A heavy caster swivels on two 60 mm bore taper roller bearings. A lock nut draws their inner rings together along the kingpin, and a distance piece between the rings must take that pull, so that the bearings are not crushed.

- Kingpin diameter: 59.98 mm.
- Gap between the facing ends of the inner rings: 41.5 mm, nominal.
- Those ring ends are flat out to 73 mm diameter. The bearing cages begin just outside, and must not be touched.
- A pack of shim rings, 60 x 70 mm and 0.5 to 2 mm thick, shares the gap and sets the bearings' play. Plan for 1 mm.
- Pull of the nut: allow 30 kN.
- The space is filled with grease.
- Quantity: 80 a year.

This is a plain sleeve whose two end faces matter most, so it is turned from C45 hollow bar and faced to length. The bearing grease protects it, and it is only oiled.

Its length is 40.5 mm: the 41.5 gap less the nominal 1 mm shim pack. The pack can then go thinner or thicker to correct the real bearings and housing.

The outside is 70 mm, the same as the shims, which keeps it on the flat of the inner rings and inside the cages. The bore is 60.2 mm, so it slides over the kingpin with about 0.2 mm of play and is held only by its ends.

Each end of the bore has a 1 mm chamfer as a lead-in. The end faces still have 810 mm² each, so 30 kN presses them with 37 MPa.

CAD program (CadQuery, mm):

```python
"""Swivel spacer."""

import cadquery as cq

SWIVEL_BEARING = dict(bore=60, od=110, t=23.75, b=22, c=19, roller=11.8, n=19, angle=14.93, lean=13.13, apex=-170.2, s=187.2)  # ISO 355 30212
SWIVEL_SPAN = 38
PILOT = 0.2
SPACER_WALL = 5
BEARING_SHIM = 1  # a pack of 0.5 to 2 on the spacer, in steps of 0.05, sets the pair's play
LEAD = 1  # lead-in chamfer

size = SWIVEL_BEARING
span = SWIVEL_SPAN

outside, bore, long = size["bore"] + 2 * SPACER_WALL, size["bore"] + PILOT, span + 2 * (size["t"] - size["b"]) - BEARING_SHIM

result = (
    cq.Workplane("XY")
    .circle(outside / 2)
    .circle(bore / 2)
    .extrude(long)
    .edges("%CIRCLE")
    .edges(cq.selectors.RadiusNthSelector(0))
    .chamfer(LEAD)
)
```
